Design the pin that fixes two pieces of a building toy face to face. A child pushes it in and pulls it out by hand, hundreds of times.

- Both pieces are 10 mm thick where the pin passes. From the joint face, each hole has a mouth 7.9 mm wide and 1 mm deep. It then narrows from 7.14 mm to 7.0 mm at mid-depth, and widens again to a like mouth at the far face. Four of a kit's twelve pin ends go into blind sockets instead (two in the control box, one in the neck post's end, one in the head): these narrow on to 6.92 mm, and open out for the barbs 9 mm from the pin's middle.
- The pin must not stand out beyond the far faces.
- The joint must have no rattle, and the pin must not creep out.
- In the worst case one pin carries a 0.5 kg robot lifted by its head: 5 N along the pin.
- Either end may go in first.
- Needed: 120,000 a year, six in each kit.

Friction alone could creep, so each end both grips and snaps. Acetal suits the snap: it springs back and slides easily. The pin is injection moulded lying down; the mould halves form the slots, and two core pins meet in the bore.

A collar 7.6 mm wide and 1.7 mm thick sits in the 2 mm that the two facing mouths leave. Each shank is 0.02 mm over the hole as far as mid-depth, which takes out the rattle, then tapers to 6.8 mm.

A 3.6 mm slot, 8.2 mm long, parts each end into two fingers. Their barbs measure 7.75 mm across and catch 0.3 mm a side behind the 7.14 mm edge, inside the far mouth. The tip is 9.95 mm from the collar's middle, so it stays within the piece.

Passing the 7.0 mm waist bends each finger 0.375 mm: 3 x 0.375 x 0.9 / 7.65² = 1.7% strain. A socket's 6.92 mm bends it 0.415 mm: 1.9%, still brief enough for acetal. The ramps are 42° going in and 58° coming out, so it pulls out harder than it goes in.

The width of the slots sets the pull, and a child's fingertips manage some 40 N. At 2,000 MPa and 1.1 mm⁴ a finger takes 3 x 2,000 x 1.1 / 7.65³ = 15 N per mm, and the 58° ramp, with a friction of 0.2, multiplies this by 2.6: two barbs let go at 2 x 15 x 0.3 x 2.6 = 23 N, and at 32 N in a socket, still over four times the 5 N. Slots of 2 mm would leave 3.3 mm⁴, and a pull of 69 N, or 95 N in a socket: too hard for a child.

CAD program (CadQuery, mm):

```python
"""Connector pin."""

import math
import cadquery as cq

PITCH = 10  # from hole to hole, and the section of every rod
HALF = PITCH / 2
BORE = 7  # in the middle of a hole
DRAFT, CORE_DRAFT = 0.6, 1  # of walls, and of holes, pegs and pockets
PLAY = 0.2
TIGHT = 0.02  # of pegs and fixed pins, which hold by friction and come apart by hand: their moulds are tuned to 0.01, not the usual 0.1
BARB, BARB_AT, PIN_END = 7.75, (9.05, 9.35, 9.45), 9.95  # a barb bites 0.3; its foot, and the ends of its crest
PIN_COLLAR, PIN_BORE, PIN_HOLLOW, PIN_SLOT = (7.6, 1.7), 4.8, 5, (3.6, 8.2)  # slots so wide leave fingers that yield to a child's pull


def bore(depth):
    """The radius of a building hole, so far below its face."""
    return BORE / 2 + (HALF - depth) * math.tan(math.radians(CORE_DRAFT if depth < HALF else DRAFT))


def grip(depth, tight=TIGHT):
    """The radius of a peg that is tight there."""
    return bore(depth) + tight / 2


def running(depth):
    """The radius of a pin that turns in its hole."""
    return (BORE - PLAY) / 2


def half_pin(outline, inner):
    """A tube from the middle of its collar toward +x, with this (x, r) outline beyond the collar."""
    collar, edge = PIN_COLLAR[0] / 2, PIN_COLLAR[1] / 2
    return (
        cq.Workplane("XY")
        .polyline([(0, PIN_BORE / 2), (outline[-1][0], inner), *outline[::-1], (edge, collar), (0, collar)])
        .close()
        .revolve(360, (0, 0, 0), (1, 0, 0))
    )


def barbed_half(radius):
    """Two fingers, each with a crescent barb: squeezed together, they pass the hole. The ramps are 42 degrees going in and 58 coming out."""
    edge, (foot, back, front), tip = PIN_COLLAR[1] / 2, BARB_AT, BARB / 2
    waist = [] if radius is running else [(HALF, radius(HALF))]
    outline = [(edge, radius(edge)), *waist, (foot, running(foot)), (back, tip), (front, tip), (PIN_END, tip - 0.45)]
    around = (
        cq.Workplane("YZ", origin=(foot, 0, 0))
        .circle(HALF)
        .slot2D(BARB + 0.1, BORE - 0.1)
        .extrude(PIN_END - foot)
    )
    slot = cq.Workplane("XY", origin=(PIN_END, 0, 0)).box(2 * PIN_SLOT[1], PIN_SLOT[0], PITCH)
    return half_pin(outline, PIN_HOLLOW / 2).cut(around).cut(slot)


behind = barbed_half(grip)
ahead = barbed_half(grip)

result = behind.mirror("YZ").union(ahead)
```
